This is the lid of a drone's electronics body, used in rain; 50 a year. From its centre, nose to -y, it covers arm blocks 104 mm wide with faces at radius 264 on the diagonals, and end panels 124 wide at y ±274; M4 screws pass at radii 202.5 and 248 on the diagonals, ±37 across, and at (±193, ±102), (±91, ±102), (±91, ±204), (0, -14), (±194, ±7), (±91, -134), M3 at (±101.7, ±244.9), (±217.5, ±48), (±217.5, ±110), (±58, ±267.5), (±46, -160), (±69, -160), (±57.5, -72), (±130, -133), (±130, -67), (±11, -61), (±30, 10), M6 couplers at (±196, 44), and 5 mm hatch inserts at (±82, 188), (±82, 188±62), (0, 188±62). Fuses and sockets within x ±72, y 148 to 238 must be reachable from above, and each arm puts up to 1,020 N into the lid's plane.

The lid is a flat outline with 75 round holes, so I rout it from phenolic laminate. That needs no tooling, and the sheet insulates round the live fuses.

It is 1.5 mm thick. Shared by four block screws, 1,020 N is 255 N each, or 255/(4 × 1.5) = 42.5 MPa of bearing pressure if clamping friction is ignored. Buckling is the greater doubt, and a load test must settle it.

The outline runs in straight lines between arm blocks and end panels, and stands 1 mm past the panels. An opening of 146 × 106 mm with 4 mm corners leaves the whole area of the fuses and sockets free. It ends 34 mm short of the rear edge, which leaves a band there for the hatch's seal and inserts. Screw holes are 3.4 mm for M3 and 4.5 mm for M4, so that posts and blocks find their places. The insert holes have only 0.1 mm of play, because the inserts are bonded.

The part in build123d (millimetres):

```python
"""Top plate."""

from math import cos, radians, sin
from build123d import *

ARM_ANGLES = (225, 315, 45, 135)                  # nose at -x, nose at +x, tail at +x, tail at -x
CLEAR = {2.2: 2.5, 2.5: 2.9, 2.9: 3.4, 3: 3.4, 4: 4.5, 5: 5.5}      # clearance holes
PLATE_T = 1.5
WALL_T = 1.5
NOSE_Y = 274
NOSE_HALF = 62
PLATE_LIP = 1
CHEEK_ANGLE = 31
CHEEK_POST_S = 49
SIDE_X = 222
SIDE_POST_YS = (-110, -48, 48, 110)
POST_W = 6
NOSE_SCREW = (58, 6.5)
WHIP_THREAD = 6
RAIL_X = 91
TOP_RAIL_Y = -174
TOP_RAIL_HOLES = (-30, 40)
PAYLOAD_RAIL_HOLES = (-204, -102, 102, 204)
ROOT_R = 264                                      # face of a corner block
BLOCK_W = 104
WEB_Y = 37
BLOCK_SCREW_XS = (-16, -61.5)
DECK_POST_X, DECK_POST_Y, CENTRE_POST_Y = 193, 102, -14
FORK_SCREW = (194, 7)
HATCH_Y = 188
HATCH_OPENING = (146, 106)
HATCH_NUT_LAP = 9
HATCH_NUT_D = 5
RECEIVER_AT = (57.5, -116)
RECEIVER_SCREWS = ((-11.5, -44), (11.5, -44), (0, 44))
RADIO_AT = (130, -100)
RADIO_SCREWS = ((0, -33), (0, 33))
TRAFFIC_AT = (0, -61)
TRAFFIC_SCREWS = ((-11, 0), (11, 0))
ENCODER_AT = (0, 10)
ENCODER_SCREWS = ((-30, 0), (30, 0))
BULKHEAD_AT = (196, 44)


def corners(x, y):
    return [(-x, -y), (x, -y), (x, y), (-x, y)]


def pair(x, y):
    return [(-x, y), (x, y)]


def polar(r, angle):
    return (r * cos(radians(angle)), r * sin(radians(angle)))


def shifted(points, origins):
    return [(x + u, y + v) for x, y in origins for u, v in points]


def at_corners(points):
    """Points of one corner block, in the body's plan, for all four."""
    return [tuple((Rot(0, 0, angle) * Pos(ROOT_R + x, y)).position)[:2] for angle in ARM_ANGLES for x, y in points]


def on_cheek(s, inward):
    """A point at the slanting wall between end panel and arm block at +x, +y, in the body's plan: s along it from the panel, inward from its outer face."""
    (ax, ay), (nx, ny) = polar(s, -CHEEK_ANGLE), polar(inward, -CHEEK_ANGLE - 90)
    return (NOSE_HALF + ax + nx, NOSE_Y + ay + ny)


BLOCK_SCREWS = [(x, y) for x in BLOCK_SCREW_XS for y in (-WEB_Y, WEB_Y)]
SIDE_POSTS = [(side * (SIDE_X - WALL_T - POST_W / 2), y) for side in (-1, 1) for y in SIDE_POST_YS]
WALL_POSTS = corners(*on_cheek(CHEEK_POST_S, WALL_T + POST_W / 2)) + SIDE_POSTS
END_SCREWS = corners(NOSE_SCREW[0], NOSE_Y - NOSE_SCREW[1])
OUTER_POSTS = corners(DECK_POST_X, DECK_POST_Y)
INNER_POSTS = corners(RAIL_X, DECK_POST_Y) + [(0, CENTRE_POST_Y)]
RAIL_SPACERS = corners(RAIL_X, PAYLOAD_RAIL_HOLES[-1])
RAIL_NUTS = pair(RAIL_X, TOP_RAIL_Y + TOP_RAIL_HOLES[1])
SPACERS = OUTER_POSTS + INNER_POSTS + RAIL_SPACERS
HATCH_SCREWS = [(i * (HATCH_OPENING[0] / 2 + HATCH_NUT_LAP), HATCH_Y + j * (HATCH_OPENING[1] / 2 + HATCH_NUT_LAP)) for i in (-1, 0, 1) for j in (-1, 0, 1) if i or j]
MODULE_SCREWS = shifted(RECEIVER_SCREWS, pair(*RECEIVER_AT)) + shifted(RADIO_SCREWS, pair(*RADIO_AT)) + shifted(TRAFFIC_SCREWS, [TRAFFIC_AT])


def body_outline():
    corner = at_corners([(0, BLOCK_W / 2)])[2]
    quarter = [corner[::-1], corner, (NOSE_HALF, NOSE_Y + PLATE_LIP)]
    half = quarter + [(-x, y) for x, y in reversed(quarter)]
    return half + [(-x, -y) for x, y in half]


def hatch_outline(lap):
    """The hatch's opening, grown by lap."""
    with BuildSketch() as outline, Locations((0, HATCH_Y)):
        RectangleRounded(HATCH_OPENING[0] + 2 * lap, HATCH_OPENING[1] + 2 * lap, min(4 + lap, 8))
    return outline.sketch


opening = hatch_outline(0)
with BuildPart() as plate:
    with BuildSketch():
        Polygon(*body_outline(), align=None)
        add(opening, mode=Mode.SUBTRACT)
    extrude(amount=PLATE_T)
    with Locations(WALL_POSTS + END_SCREWS + MODULE_SCREWS + shifted(ENCODER_SCREWS, [ENCODER_AT])):
        Hole(CLEAR[3] / 2)
    with Locations(at_corners(BLOCK_SCREWS) + SPACERS + RAIL_NUTS + corners(*FORK_SCREW)):
        Hole(CLEAR[4] / 2)
    with Locations(HATCH_SCREWS):
        Hole((HATCH_NUT_D + 0.1) / 2)
    with Locations(pair(*BULKHEAD_AT)):
        Hole((WHIP_THREAD + 0.2) / 2)

result = plate.part
```
